A rubber flap shuts a pump's suction port when the water stops. This insert stiffens it and helps it fall shut. Measure from the centre of the port.
- The flap is a 57 mm disc, hung from a rubber hinge 20 mm wide. The hinge must bend freely from 20 mm above the centre upward.
- It closes on a ring seat, 49 mm in bore and 55 mm outside.
- The worst back pressure, 4 bar, presses on it with about 750 N.
- The rubber is moulded round the insert and must not peel off it. The mould holds the insert on two 4 mm pins, 20 mm apart on the horizontal centre line.
- The open flap stands in a 68 mm bore.
- Always wet. One a pump, 20,000 a year.

Rubber alone would be pushed through a 49 mm hole, so the insert has to land on the seat. It is 52 mm wide and reaches 26 mm below the centre, 1.5 mm over the bore's edge at the sides and the bottom. Its top stops at 19 mm to leave the hinge free; there the rubber spans the last few millimetres alone.

It is 2 mm stainless 430, blanked and pierced in one stroke and tumbled. Taken as a disc held round its edge, it sees 1.24 x 0.4 x 24.5² / 2² = 74 MPa. The holes and the unsupported top raise that, and the steel yields above 200.

Two holes are there for the mould's pins. They are 4.2 mm, because 4 mm, the same as the pins, would leave no play to slip the insert on. Two 7 mm holes let the rubber run through and tie front to back. At about 28 g it also helps the flap to drop.

CAD program (CadQuery, mm):

```python
"""Flap weight. Stiffens the flap, so that the delivery head can't push it through its seat"""

import cadquery as cq

WEIGHT_OUTLINE = ((-26, -26, 25), (26, -26, 25), (26, 19, 19), (-26, 19, 19))  # wider than the seat's bore
WEIGHT_T = 2
PIN_HOLE = 4.2  # slips over the mould's 4 mm pins
PIN_PITCH = 20
BOND_HOLE = 7
BOND_HOLES = ((0, 7), (0, -12))


def outline(corners, thickness):
    """A polygonal plate; a corner's third number rounds it."""
    plate = cq.Workplane("XY").polyline([c[:2] for c in corners]).close().extrude(thickness)
    for x, y, radius in corners:
        plate = plate.edges(cq.selectors.NearestToPointSelector((x, y, thickness / 2))).fillet(radius)
    return plate


weight = (
    outline(WEIGHT_OUTLINE, WEIGHT_T)
    .faces(">Z").workplane(origin=(0, 0, 0))
    .rarray(PIN_PITCH, 1, 2, 1)
    .hole(PIN_HOLE)
    .faces(">Z").workplane(origin=(0, 0, 0))
    .pushPoints(BOND_HOLES)
    .hole(BOND_HOLE)
)

result = weight
```
